This cover closes the outboard side of a scooter wheel and hides the open rim out to the tyre. It turns with the wheel and carries no load beyond kicks and grit, in rain and down to -10 °C.

Heights are from the tyre's middle, outboard. The rim offers a flat face at 28 mm with three M4 threads on a radius of 23.5 mm. Further out the rim is hollow as far as radius 79 mm, and its flange stands at 31 mm. The tyre's sidewall rises from 32.3 mm at radius 95 to 34.4 mm at radius 104.

A separate centre disc, 85 mm across and 6.5 mm high, must snap in over the screw heads and come out again for service. Its bead reaches a radius of 43.0 mm, and the bead's upper edge is 1.85 mm above the disc's base. We fit 60,000 caps a year.

ABS, injection moulded, suits a light cover that gets kicked. The cap is 202 mm across, so it reaches past the rim's flange. Its edge lies at 34.8 mm, only 0.4 mm above the sidewall's highest point, so a loaded tyre may rub it; that needs a ride test.

The middle is a well with a 2.5 mm floor on the rim's face and three 4.5 mm screw holes. The skin outside it is about 2.3 mm thick. A thin ring at radius 77 to 78.2 mm stiffens this span and dips into the hollow rim.

Three lips, each 9 mm wide, hold the disc. They reach in to radius 42.6 mm and so catch its bead by almost 0.4 mm. Under each lip the floor has a window. The mould's core reaches through it and forms the lip's underside, so the tool needs no slides and nothing is stripped off.

The model, in CadQuery:

```python
"""Wheel cap."""

import cadquery as cq

DRAFT = 2
RIM_FACE = 28
CAP_R, CAP_Z, DISC_R, CAP_SCREW_R, CAP_SCREWS, CAP_WALL = 101, 37, 42.5, 23.5, 3, 2.5
CAP_LIPS, LIP_WIDE, BEAD_HIGH = 3, 9, 1.85  # they hold the centre disc


def outline(*corners):
    """A flat face through (u, v) or (u, v, corner radius)."""
    flat = cq.Sketch().face(cq.Wire.makePolygon([cq.Vector(*c[:2]) for c in corners], close=True))
    for u, v, r in (c for c in corners if len(c) > 2):
        flat = flat.reset().vertices(cq.selectors.NearestToPointSelector((u, v, 0))).fillet(r)
    return flat.reset()


def turned(*corners):
    return cq.Workplane("XZ").placeSketch(outline(*corners)).revolve(360, (0, 0, 0), (0, 1, 0))


def lip_window():
    """Under each lip the floor is open, so that the core can form the lip's underside."""
    window = cq.Sketch().rect(2.5, LIP_WIDE + 1.6).vertices().fillet(0.5).reset()
    return (
        cq.Workplane("XY", origin=(DISC_R - 0.3, 0, RIM_FACE))
        .placeSketch(window)
        .extrude(CAP_WALL + BEAD_HIGH + 0.1, taper=3)
    )


floor, r = RIM_FACE + CAP_WALL, DISC_R + 0.2
front = [(0, floor), (r + 0.4, floor), (r + 0.5, CAP_Z - 1.3, 0.5), (70, CAP_Z, 200), (CAP_R - 0.1, CAP_Z, 1), (CAP_R, CAP_Z - 2.2)]
back = [(78.4, CAP_Z - 2.3), (78.2, RIM_FACE), (77, RIM_FACE), (76.8, CAP_Z - 2.35), (70, CAP_Z - 2.4), (r + 2.8, CAP_Z - 3.6, 1), (r + 2.5, RIM_FACE, 1), (0, RIM_FACE)]
catch = floor + BEAD_HIGH + 0.1
lip = turned(
    (r - 0.1, catch), (r + 0.8, catch), (r + 0.8, catch + 2.6), (r + 0.5, catch + 2.6), (r - 0.07, catch + 0.8)
).intersect(
    cq.Workplane("XY", origin=(r, 0, catch)).rect(10, LIP_WIDE).extrude(CAP_Z - catch, taper=DRAFT)
)
window = lip_window()
screws = (
    cq.Workplane("XY", origin=(0, 0, RIM_FACE))
    .polarArray(CAP_SCREW_R, 0, 360, CAP_SCREWS)
    .circle(4.5 / 2)
    .extrude(CAP_WALL)
)

cap = turned(*front, *back)
turns = [360 * k / CAP_LIPS for k in range(CAP_LIPS)]
for turn in turns:
    cap = cap.union(lip.rotate((0, 0, 0), (0, 0, 1), turn))
cap = cap.cut(screws)
for turn in turns:
    cap = cap.cut(window.rotate((0, 0, 0), (0, 0, 1), turn))

result = cap
```
